Inside a window robot, this lid closes the suction room (2.8 kPa) over two drives and feeds the fan. Datum: glass z = 0, fan axis x = y = 0, mm. Drives repeat half a turn apart.

- Chassis wall: top z 25, round x ±25, y ±98.5, with bays for each motor (to x 61, y 33.45-63.45) and for the sensor's tube (to x -36, y 48-56); 1.5 foam between. Posts, z 26: 2.9 screws (±25, ±96), ±(45, 71), ±(45, 25); 4 mm dowels (32, 83), (-32, -78).
- Hub bearings 16 x 5 at (0, ±73.5), z 35.5-40.5, up to 27 N upward each.
- Gear case: top z 38.2. Worm bearing 13 x 5 at (-17.8, 48.45, 33), to be held down.
- Motor 27.7 across, x 19.5-57.3, y 48.45, z 33; needs cooling air.
- Top cover: its inside slopes over each motor's outer end, from x 63.4 at z 43.4 to x 57.8 at z 50.
- Impeller 64 across above z 28.8, eye 26. Fan mount on z 40.5, 2.9 screws (±38.5, ±15.5).
- Main board underside z 44.5, 2.1 holes (-21.5, 54), (17, 91.5); sensor tube 5 across at (-33, 52), end z 35.
- Flame class V-0. 100,000 a year.

One lid locates two hubs and the fan, so I mould it in one piece, in ABS V0 for the flame class. A 2 mm flange at z 26-28 squeezes the foam from 1.5 to 1.0 mm. Eight screws hold it, and crush ribs centre it on the dowels.

- **Hubs:** each upper bearing stands against a shoulder at z 40.5 that takes the 27 N. Low ribs stiffen the roof round it.
- **Worm bearings:** a raised pad ends 0.05 mm above each one and keeps it in its seat.
- **Motors:** half-round humps leave about 1.1 mm round the can. Two 2.5 mm holes in each let the suction draw cooling air along it, and a rib holds the can down. The humps' outer ends slope, and clear the top cover by about 0.4 mm.
- **Fan:** a round seat, 70 mm across, drops between the gear rooms. Its flared inlet stands inside the impeller's eye with a 0.5 mm gap, which limits the leak back.
- **Board:** two pilots steer it down, so that the sensor's tube finds its funnel.

The model, in build123d:

```python
"""Inner cover."""

import math
from build123d import *

WALL = 2.0
DISC_Y = 73.5  # each disc axis from the fan axis
PILOT, CLEAR, BOSS = 2.3, 3.3, 6.4  # for 2.9 thread-forming screws
Z_DECK = 26.0
Z_HOUSING = 40.5
ROOM_HALF, BAY_HALF, BAY_END, TAP_X, TAP_Y = 25.0, 15.0, 61.0, -33.0, 52.0
TUBE_D, TUBE_L, Z_TAP = 5.0, 6.0, 34.0  # the pressure sensor's tube, and the floor of its socket
LUGS = [(s * x, s * y) for s in (1, -1) for x, y in ((-25.0, 96.0), (25.0, 96.0), (45.0, 71.0), (45.0, 25.0))]
DOWELS = [(32.0, 83.0), (-32.0, -78.0)]
DOWEL_D = 4.0
GASKET_EDGES = (0.25, 3.75)
MODULE = 0.7
TEETH = 60
MESH_PLAY = 0.05
WORM_PITCH_D = 8.0
WORM_MID = 16.5
WORM_SHOULDER = 31.8
CENTRES = (MODULE * TEETH + WORM_PITCH_D) / 2 + MESH_PLAY
WORM_Y, Z_WORM = DISC_Y - CENTRES, 33.0
MOTOR_X = 19.5
MOTOR_D = 27.7
MOTOR_L = 37.8
CRADLE_X = 48.0
HUMP_FROM, Z_HUMP_KNEE, HUMP_SLOPE = 15.0, 43.2, 40.0
BLEED_D, BLEEDS = 2.5, [(52.5, WORM_Y + s * 6.0) for s in (1, -1)]  # the fan draws 0.4 l/s of cooling air through these and along each motor
TOP_BEARING = (8, 16, 5)
WORM_BEARING = (4, 13, 5)
WORM_X = WORM_MID  # the worm's hub end, so that its middle faces the disc axis
THRUST_X = WORM_X - WORM_SHOULDER - WORM_BEARING[2] / 2  # the worm bearing's middle
Z_TOP_BEARING = 35.5
FAN_EYE = 26.0
Z_BLADES = 30.0
FAN_ROOM_R = 35.0
FAN_LUGS = [(sx * 38.5, sy * 15.5) for sx in (1, -1) for sy in (1, -1)]
BOARD_T = 1.6
Z_MAIN = 44.5
MAIN_RESTS, MAIN_PILOTS, MAIN_PILOT_D = [(-1.0, 53.0), (17.0, 77.0)], [(-21.5, 54.0), (17.0, 91.5)], 2.0  # under the plugs; the pilots steer the sensor's tube into its socket
UP = (Align.CENTER, Align.CENTER, Align.MIN)
HALF_TURN = Rot(0, 0, 180)
BOTH = [Location(), HALF_TURN]  # one drive as drawn, the other half a turn round
DISCS = [end * Pos(0, DISC_Y) for end in BOTH]


def sin(degrees):
    return math.sin(math.radians(degrees))


def cos(degrees):
    return math.cos(math.radians(degrees))


def tan(degrees):
    return math.tan(math.radians(degrees))


def polar(r, degrees):
    return r * cos(degrees), r * sin(degrees)


def level(z):
    return Plane.XY.offset(z)


def peg(d, root, tip, draft=1.0):
    """A boss or a cored hole along z: d across at its root, drafted toward its tip."""
    high, plane = abs(tip - root), Plane((0, 0, root), x_dir=(1, 0, 0), z_dir=(0, 0, tip - root))
    return Solid.make_cone(d / 2, d / 2 - high * tan(draft), high, plane) if draft else Solid.make_cylinder(d / 2, high, plane)


def rib(x, y, root, tip, draft=0.6):
    """A rib along z, x by y at its root."""
    with BuildPart() as p:
        with BuildSketch(level(root)):
            Rectangle(x, y)
        extrude(amount=tip - root, taper=draft)
    return p.part


def turned(*points):
    """The points (r, z), revolved about z."""
    with BuildPart() as p:
        with BuildSketch(Plane.XZ):
            Polygon(*points, align=None)
        revolve(axis=Axis.Z)
    return p.part


def dowel_hole(d, low, high):
    """Its play takes the scatter of two mouldings, and six crush ribs centre the dowel."""
    play, crush = 0.25, 0.6
    with BuildPart() as p:
        with BuildSketch(level(low)):
            Circle((d + play) / 2)
            with PolarLocations(d / 2 + crush - 0.01, 6):
                Circle(crush, mode=Mode.SUBTRACT)
        extrude(amount=high - low)
    return p.part


def outline(corners):
    """A face through corners (x, y, radius)."""
    with BuildSketch() as s:
        Polygon(*[c[:2] for c in corners], align=None)
        for x, y, r in corners:
            if r:
                fillet(s.vertices().sort_by_distance((x, y, 0))[0], r)
    return s.sketch


Z_PARTS = Z_MAIN + BOARD_T


def room_corners(grow):
    """The suction room in plan, grown outward: both gear rooms, both motor bays and the pressure tap's bay."""
    x, y = ROOM_HALF + grow, DISC_Y + ROOM_HALF + grow
    end, near, far = BAY_END + grow, WORM_Y - BAY_HALF - grow, WORM_Y + BAY_HALF + grow
    big, small, hollow = ROOM_HALF - 1 + grow, 2 + grow, 6 - grow
    side = [(x, -y, big), (x, near, hollow), (end, near, small), (end, far, small), (x, far, hollow), (x, y, big)]
    other = [(-a, -b, r) for a, b, r in side]
    tip, high, low = TAP_X - 3 - grow, TAP_Y + 4 + grow, TAP_Y - 4 - grow
    return side + other[:1] + [(-x, high, hollow), (tip, high, small + 1), (tip, low, small + 1), (-x, low, hollow)] + other[1:]


def hump(t):
    """The half-round cover of one drive motor, t outside its room."""
    r, foot = BAY_HALF + t, Z_DECK
    with BuildPart() as p:
        with BuildSketch(Plane.YZ):
            with BuildLine():
                dy, dz = polar(r, 1)
                spread = dy + (Z_WORM + dz - foot) * tan(1)
                Polyline((WORM_Y - dy, Z_WORM + dz), (WORM_Y - spread, foot), (WORM_Y + spread, foot), (WORM_Y + dy, Z_WORM + dz))
                ThreePointArc((WORM_Y + dy, Z_WORM + dz), (WORM_Y, Z_WORM + r), (WORM_Y - dy, Z_WORM + dz))
            make_face()
        extrude(amount=BAY_END + 5)
        with BuildSketch(Plane.XZ.offset(-WORM_Y)):
            end, knee, top = BAY_END + t, Z_HUMP_KNEE + t / 10, Z_WORM + r + 1
            Polygon((HUMP_FROM - t - 0.4, foot), (end, foot), (end - 0.3, knee), (end - 0.3 - (top - knee) * tan(HUMP_SLOPE), top), (HUMP_FROM - t, top), align=None)
        extrude(amount=r + 2, both=True, mode=Mode.INTERSECT)
    return p.part


def housing(t):
    """Both gear rooms and both humps, t outside the room; the fan's seat lies between them."""
    with BuildPart() as p:
        with BuildSketch(level(Z_DECK)):
            RectangleRounded(2 * (ROOM_HALF + t), 2 * (DISC_Y + ROOM_HALF + t), ROOM_HALF - 1 + t)
        extrude(amount=Z_HOUSING - WALL + t - Z_DECK, taper=1)
        with Locations(*BOTH):
            add(hump(t))
        r, step = FAN_ROOM_R + WALL - t, Z_HOUSING - WALL + t
        add(turned((0, Z_DECK + t), (r - 0.3, Z_DECK + t), (r, step), (r + 2.5, step), (r + 2.7, step + 15), (0, step + 15)), mode=Mode.SUBTRACT)
    return p.part


deck_top, (_, seat_d, wide) = Z_DECK + WALL, TOP_BEARING
with BuildPart() as p:
    with BuildSketch(level(Z_DECK)):
        add(outline(room_corners(GASKET_EDGES[1] + 0.75)))
        for x, y in LUGS:
            way = Vector(0, WORM_Y - abs(y)) if abs(x) > ROOM_HALF else Vector(-abs(x), DISC_Y - abs(y))
            way = Vector(math.copysign(1, x) * way.X, math.copysign(1, y) * way.Y).normalized()
            SlotCenterPoint(Vector(x, y) + way * 3, (x, y), BOSS + 1)
        for x, y in DOWELS:
            SlotCenterPoint((x - math.copysign(3, x), y), (x, y), BOSS + 1)
    extrude(amount=WALL)
    # the fan's round seat and its four bosses
    add(peg(2 * (FAN_ROOM_R + WALL) + 0.4, Z_DECK, Z_HOUSING, 0.8))
    for x, y in FAN_LUGS:
        with Locations((x, y)):
            add(peg(BOSS, Z_DECK, Z_HOUSING))
        with Locations(Rot(0, 0, math.degrees(math.atan2(y, x))) * Pos(FAN_ROOM_R + WALL + 1, 0)):
            add(rib(3.5, 2.6, Z_DECK, Z_HOUSING))
    add(turned((0, deck_top), (FAN_ROOM_R - 0.3, deck_top), (FAN_ROOM_R, Z_HOUSING), (0, Z_HOUSING)), mode=Mode.SUBTRACT)
    add(housing(WALL))
    with Locations(*DISCS):
        add(peg(seat_d + 2 * WALL, Z_HOUSING, Z_TOP_BEARING + wide + 2.5, 10))
        for turn in (0, 90):  # stiffening grid on each gear room
            with Locations(Rot(0, 0, turn)), GridLocations(0, 26, 1, 2):
                add(rib(38, 1.2, Z_HOUSING, Z_HOUSING + 0.8))
    with Locations(*MAIN_RESTS, *MAIN_PILOTS):
        add(peg(3.2, Z_HOUSING, Z_MAIN - 0.2))
    with Locations(*MAIN_PILOTS):
        r = MAIN_PILOT_D / 2
        add(turned((0, Z_MAIN - 0.2), (r, Z_MAIN - 0.2), (r, Z_PARTS), (r - 0.5, Z_PARTS + 3.5), (0, Z_PARTS + 3.5)))
    add(housing(0), mode=Mode.SUBTRACT)
    with Locations(*BOTH), Locations((THRUST_X, WORM_Y)):  # a raised pad holds each worm bearing down
        add(rib(WORM_BEARING[2] + 4, WORM_BEARING[1] + 1, Z_HOUSING, Z_HOUSING + 1, 20))
        add(rib(WORM_BEARING[2] + 1, WORM_BEARING[1] - 3, Z_HOUSING - WALL, Z_WORM + WORM_BEARING[1] / 2 + 0.05, 20), mode=Mode.SUBTRACT)
    # seats of the upper hub bearings; their shoulders take the hubs' upward thrust and keep each worm wheel level with its worm
    top = Z_TOP_BEARING + wide
    with Locations(*DISCS):
        add(peg(seat_d + 2 * WALL, Z_HOUSING - WALL, Z_TOP_BEARING))
        r = seat_d / 2
        add(turned((0, Z_TOP_BEARING), (r + 0.5, Z_TOP_BEARING), (r + 0.02, Z_TOP_BEARING + 0.6), (r + 0.02, top), (r - 1.2, top), (r - 1.2, top + 0.5), (0, top + 0.5)), mode=Mode.SUBTRACT)
    # ribs that hold down each motor, and its cooling holes
    with BuildPart() as saddle:
        with Locations((CRADLE_X, WORM_Y)):
            add(rib(1.6, 16, Z_WORM + BAY_HALF + 1, Z_WORM + 10))
        add(hump(1), mode=Mode.INTERSECT)
        with Locations((MOTOR_X, WORM_Y, Z_WORM)):
            Cylinder(MOTOR_D / 2 + 0.03, MOTOR_L, rotation=(0, 90, 0), align=UP, mode=Mode.SUBTRACT)
    add(HALF_TURN * saddle.part)
    with Locations(*BOTH), Locations(*BLEEDS):
        add(peg(BLEED_D, Z_WORM, Z_WORM + BAY_HALF + WALL, 0), mode=Mode.SUBTRACT)
    # the fan's flared inlet, and the funnel that takes the pressure sensor's tube
    eye = FAN_EYE / 2 - 0.5
    add(peg(2 * eye, deck_top, Z_BLADES + 0.5))
    add(turned((0, Z_DECK), (eye + 0.4, Z_DECK), (eye - 0.7, Z_DECK + 0.6), (eye - 1.2, Z_DECK + 1.8), (eye - 1.3, Z_BLADES + 0.5), (0, Z_BLADES + 0.5)), mode=Mode.SUBTRACT)
    with Locations((TAP_X, TAP_Y)):
        r, top = TUBE_D / 2 - 0.1, Z_TAP + TUBE_L - 0.5
        add(peg(2 * (r + WALL), deck_top, top))
        add(turned((0, Z_DECK), (r - 0.8, Z_DECK), (r - 0.9, Z_TAP), (r, Z_TAP), (r, top - 2), (r + 1.1, top), (0, top)), mode=Mode.SUBTRACT)
    with Locations(*DOWELS):
        add(dowel_hole(DOWEL_D, Z_DECK, deck_top), mode=Mode.SUBTRACT)
    with Locations(*LUGS):
        add(peg(CLEAR, Z_DECK, deck_top, 0), mode=Mode.SUBTRACT)
    with Locations(*FAN_LUGS):
        add(peg(PILOT + 0.15, Z_HOUSING, Z_DECK, 0.5), mode=Mode.SUBTRACT)

result = p.part
```
